We need the foot that presses on the inside of a boat's transom when a trolling motor is clamped on. It rides on the tip of an M12 hand screw. Measured from the screw's 12 mm shoulder, the tip is a neck 6 mm across and 1.8 mm long. Beyond the neck the tip is spread to a head 8.5 mm across and 1.4 mm thick, after the foot is on.

The foot must stay still on the wood while the screw turns, and rock a little to suit the surface. Nothing but the foot may touch the transom. A hard hand turn of 5 N m puts about 2,000 N on it. It sees fresh water and spray. There are two on each motor, so 60,000 a year.

The screw has to turn freely in the foot, and its spread head must stay off the wood. A dished washer does both. I stamp and press it from 1.5 mm DC01 and zinc plate it, which is cheap at 60,000 a year.

The neck is 1.8 mm long, so 1.5 mm of sheet leaves 0.3 mm of end play. A 6.4 mm hole gives 0.2 mm a side, enough to swivel and rock slightly. The middle is raised 4 mm towards the screw. The 1.4 mm head sits in that hollow and stays clear of the transom.

The outside is 29 mm across. The flat rim, from about 12.6 mm radius outward, has some 163 mm², so 2,000 N gives about 12 MPa. That can print soft wood, which I accept for a pad this small. Generous radii between rim, cone and centre let the sheet form in the press.

The model, in CadQuery:

```python
"""Clamp pad."""

import math
import cadquery as cq

PAD_D, PAD_T, PAD_H, PAD_HOLE = 29, 1.5, 4, 6.4


def slope(degrees):
    return math.tan(math.radians(degrees))


def pad_face(lift, rim):
    """One face of the dished pad, out to the rim: lift 0 is the transom's side, PAD_T the screw's."""
    shift = lift * slope(19.5)
    return [(PAD_HOLE / 2, PAD_H + lift), (6 + shift, PAD_H + lift), (11 + shift, lift), (rim, lift)]


def at_radii(*radii):
    """Picks the round edges of the given radii."""
    return lambda edge: any(abs(edge.radius() - r) < 0.01 for r in radii)


lower = pad_face(0, PAD_D / 2)
upper = pad_face(PAD_T, PAD_D / 2)

result = (
    cq.Workplane("XZ")
    .polyline(lower + upper[::-1])
    .close()
    .revolve(360, (0, 0, 0), (0, 1, 0))
    .edges("%CIRCLE")
    .filter(at_radii(lower[1][0], upper[2][0]))
    .fillet(3)
    .edges("%CIRCLE")
    .filter(at_radii(lower[2][0], upper[1][0]))
    .fillet(3 + PAD_T)
)
```
